Between a robot's side plate and its steering gearmotor we need a distance piece that also holds a bearing. All distances run from the plate's inside face.

The plate has a 24 bore. Four M4 screws on a 35 circle come through it and on into the gearhead. The gearhead is 42 across, with a 27.96 boss 2 high and a 12 mm shaft 28 long. The shaft drives a hollow pinion shank, 20 across, whose bore ends 13 beyond the plate's inside face, on the outer side. The shank's tail runs in a 6704 bearing, 20 x 27 x 4, close to the gearhead.

The bearing takes about 600 N sideways and the gearhead reacts with 13 N m. The piece passes through a 44.5 port in the housing, inside a dry room. We build 40 a year.

The shaft sets the length. It is 28 long and may reach only 13 past the plate, so the gearhead must stand at least 15 back. The spacer is 15.5, which leaves the shaft's tip 0.5 free.

It is turned from 6061. The 28 register for the gearhead and the 26.99 bearing seat are bored in one chucking, so motor and pinion share an axis. The seat ends at a shoulder with a 24.5 bore, which holds the outer ring and keeps off the inner one. At 600 N the seat bears under 6 MPa.

Beyond that, a 21 bore clears the shank by 0.5 all round. A 23.96 spigot, 3 high, centres the piece in the plate. The outside is 42, like the gearhead, and passes the port. The four 4.5 holes are drilled in a jig and leave 1.25 of wall on either side.

CAD program (build123d, mm):

```python
"""Yaw spacer."""

import math
from functools import cache
from build123d import *

BEARINGS = {6803: (17, 26, 5, 19.9), 6802: (15, 24, 5, 17.9), 6901: (12, 24, 6, 15.8), 6804: (20, 32, 7, 23.9), 6704: (20, 27, 4, 22.2)}
SEAT_6803, SEAT_6802, SEAT_6901, SEAT_6804, SEAT_6704 = (bearing[1] - 0.01 for bearing in BEARINGS.values())  # M7
TRACK_HEAD, JOINT_HEAD = (36, 32, 18, 28, 3, 7, 10, 16, 3, 10, 6.4), (42, 54, 28, 35, 4, 11, 12, 28, 4, 20, 7.8)
BOSS_H = 2
SPACER_L, SPACER_SPIGOT, SPACER_BORE, SPACER_LIP_D, SPACER_SEAT_DEEP = 15.5, (24, 3), 21, 24.5, 6.5  # between yaw plate and gearhead
CLEAR = {3: 3.4, 4: 4.5, 5: 5.5, 6: 6.6}
LEAD_IN = 0.4


def polar(radius, count, first=0):
    """Points evenly spaced on a circle."""
    return [(radius * math.cos(a), radius * math.sin(a)) for a in (math.radians(first + 360 * k / count) for k in range(count))]


TRACK_HEAD_SCREWS, JOINT_HEAD_SCREWS = (polar(head[3] / 2, 4, 45) for head in (TRACK_HEAD, JOINT_HEAD))


def half_section(*points):
    """Half the section of a turned piece, from corners (diameter, z) or (diameter, z, chamfer)."""
    corners = [Vector(d / 2, z) for d, z, *_ in points]
    outline = []
    for k, (_, _, *size) in enumerate(points):
        here, neighbours = corners[k], (corners[k - 1], corners[(k + 1) % len(points)])
        outline += [here + (other - here).normalized() * size[0] for other in neighbours] if size else [here]
    with BuildSketch(Plane.XZ) as section:
        with BuildLine():
            Polyline(*outline, close=True)
        make_face()
    return section.sketch


@cache
def make_yaw_spacer():
    # Carries the yaw gearmotor, and the 6704 at the tail of the pinion's shank; z = 0 lies on the inside of the yaw plate
    (spigot, high), boss, seat = SPACER_SPIGOT, BOSS_H + 0.2 - SPACER_L, SPACER_SEAT_DEEP - SPACER_L
    with BuildPart() as spacer:
        revolve(half_section((JOINT_HEAD[2], -SPACER_L, LEAD_IN), (JOINT_HEAD[0], -SPACER_L, LEAD_IN), (JOINT_HEAD[0], 0, LEAD_IN), (spigot - 0.04, 0), (spigot - 0.04, high, 0.3), (SPACER_BORE, high, 0.3),
                             (SPACER_BORE, seat + 1), (SPACER_LIP_D, seat + 1), (SPACER_LIP_D, seat), (SEAT_6704, seat), (SEAT_6704, boss, 0.3), (JOINT_HEAD[2], boss)), Axis.Z)
        with Locations(JOINT_HEAD_SCREWS):
            Hole(CLEAR[4] / 2)
    return spacer.part


result = make_yaw_spacer()
```
